- A drawer that carries test tube racks into an instrument and comes right out. Loaded, it weighs 39 N.
- Datum: middle of the front edge, at the height of the sliding faces; y runs back.
- Two runners guide it from y 28 to 384: side faces at x ±99.3, lips at z 40.4 that reach inward to ±94.5. It must enter under these lips easily and stay level when drawn.
- A fixed stop meets its rear at y 390.
- In each runner, at (±89, 206), a sprung ball of 4 mm pushes up, its centre 1.4 mm below the sliding face when the tray is home. The balls must keep the tray against the stop.
- A watertight liner, 194.5 x 386.5 mm and 27 high, lies inside.
- A handle needs two M4 threads in the front, at x ±40, z 36.
- Solvent splashes. 800 a year.

The liner holds the liquid, so the tray can have open corners. That makes it one folded sheet: 1.5 mm 5052-H32, light, laser cut and left bare, so that static can drain to the runners.

It is 198 mm wide, with 0.3 mm to each runner. The side walls are 40 mm high and leave 0.4 mm under the lips; that small play keeps the tray level as it comes out. To find its way in, the rear wall is only 38.5 mm high and the rear ends of the side walls are chamfered by 1.5 mm.

The front wall rises to 43 mm and takes two clinch nuts for the handle.

Each ball drops into a 4 mm hole. The hole's centre lies at y 205.4, slightly ahead of the ball, so the ball touches only the rear edge, at 207.4. Its spring then pushes the tray backward against the stop and takes up the play.

The part in CadQuery (millimetres):

```python
"""Tray."""

import math

import cadquery as cq

X, Y, Z = cq.Vector(1, 0, 0), cq.Vector(0, 1, 0), cq.Vector(0, 0, 1)
T = 1.5  # sheet thickness and inside bend radius
BEND = 2 * T
CLINCH_HOLE = 5.4
TRAY_W, TRAY_L, TRAY_H = 198, 390, 43
CATCH_HOLE = 4
BALL_R = 2
BALL_IN = 0.6
CATCH_Y = 206 + math.sqrt(BALL_R**2 - (BALL_R - BALL_IN) ** 2) - CATCH_HOLE / 2


def flange(a, b, out, up, leg, t=T):
    """A bend and its leg on a sheet's edge from a to b, which lie on the inner face."""
    normal = out.cross(up)
    length = (cq.Vector(*b) - cq.Vector(*a)).dot(normal)
    c = math.sqrt(0.5)
    return (
        cq.Workplane(cq.Plane(origin=a, xDir=out, normal=normal))
        .moveTo(0, -t)
        .threePointArc((2 * t * c, t - 2 * t * c), (2 * t, t))
        .lineTo(2 * t, t + leg)
        .lineTo(t, t + leg)
        .lineTo(t, t)
        .threePointArc((t * c, t - t * c), (0, 0))
        .close()
        .extrude(length)
    )


x, y1, lead_in = TRAY_W / 2 - BEND, TRAY_L - BEND, 1.5

part = cq.Workplane("XY").box(2 * x, y1 - BEND, T, centered=(True, False, False)).translate((0, BEND, 0))
for s in (-1, 1):
    part = part.union(flange((s * x, BEND + 2, T), (s * x, y1 - 0.5, T), X * s, Z, TRAY_H - BEND - 3))
part = part.edges("|X").edges(">Z").edges(">Y").chamfer(lead_in)  # leads under the runners' lips
part = part.union(flange((0.5 - x, BEND, T), (x - 0.5, BEND, T), Y * -1, Z, TRAY_H - BEND))
part = part.union(flange((0.5 - x, y1, T), (x - 0.5, y1, T), Y, Z, TRAY_H - BEND - 3 - lead_in))

clinch_holes = (
    cq.Workplane("XZ")
    .pushPoints([(-40, TRAY_H - 7), (40, TRAY_H - 7)])
    .circle(CLINCH_HOLE / 2)
    .extrude(5, both=True)
)
catch_holes = (
    cq.Workplane("XY")
    .pushPoints([(s * (TRAY_W / 2 - 10), CATCH_Y) for s in (1, -1)])
    .circle(CATCH_HOLE / 2)
    .extrude(5, both=True)
)

result = part.cut(clinch_holes).cut(catch_holes)
```
